This is the right-hand support of a small lidar housing that is clamped at the chosen tilt between two supports on a drone's boom. Take the point on the platform's top directly under the tilt axis as datum, with y to the left: the axis is 34.5 mm up, the housing's flat side face is at y = −32 and has an M4 thread on the axis, and the M4 × 12 cap screw, with a head 7 mm across, must be reached from the right. Two 2.9 × 9.5 mm tapping screws come up through the 2.5 mm platform at (±10, −46), the support's share of the housing is about 0.1 kg at up to 10 g, and 50 are needed a year.

The load is about 10 N, so the support can be plastic, and printing it in nylon powder needs no tooling.

A 40 mm round drum centred over the two tapping screws gives a broad foot. It is cut flat at y = −32, where it meets the housing. A boss 20 mm across and 6 mm thick rises from that side to the tilt axis and has a 4.5 mm hole for the M4 screw.

The drum itself stops at 29.5 mm, 5 mm under the axis. The 7 mm screw head and its key therefore pass over it with 1.5 mm to spare. Two 2.3 mm pilot holes, 9 mm deep, take the tapping screws. A 13 mm bore from below saves 3 g and leaves a 7 mm thick top.

The part in CadQuery (millimetres):

```python
"""Sensor drum."""

import cadquery as cq

CLEAR = {4: 4.5}
PILOT = {2.9: 2.3}

PLATE = 2.5
SENSOR_AT, SENSOR_BOSS_Y = (374, 0, -119), 32
PLATFORM_Z = -156
DRUM_D = 40
DRUM_Y = -46
CRADLE_SCREW_X = 10

CRADLE_Z = PLATFORM_Z + PLATE
TRUNNION_H = SENSOR_AT[2] - CRADLE_Z

drum = (
    cq.Workplane("XY", origin=(0, DRUM_Y, 0))
    .circle(DRUM_D / 2)
    .extrude(TRUNNION_H - 5)
    .faces(">Z")
    .edges()
    .fillet(3)
)
drum = drum.cut(
    cq.Workplane("XY", origin=(0, -SENSOR_BOSS_Y / 2, 0))
    .box(2 * DRUM_D, SENSOR_BOSS_Y, 2 * TRUNNION_H, centered=(True, True, False))
)

boss_plane = cq.Workplane("XZ", origin=(0, -SENSOR_BOSS_Y, TRUNNION_H))
drum = drum.union(boss_plane.circle(20 / 2).extrude(6))
drum = drum.cut(boss_plane.circle(CLEAR[4] / 2).extrude(6))

drum = drum.cut(
    cq.Workplane("XY", origin=(0, DRUM_Y - 2, 0)).circle(13 / 2).extrude(TRUNNION_H - 12)
)
drum = drum.cut(
    cq.Workplane("XY")
    .pushPoints([(end * CRADLE_SCREW_X, DRUM_Y) for end in (1, -1)])
    .circle(PILOT[2.9] / 2)
    .extrude(9)
)

result = drum
```
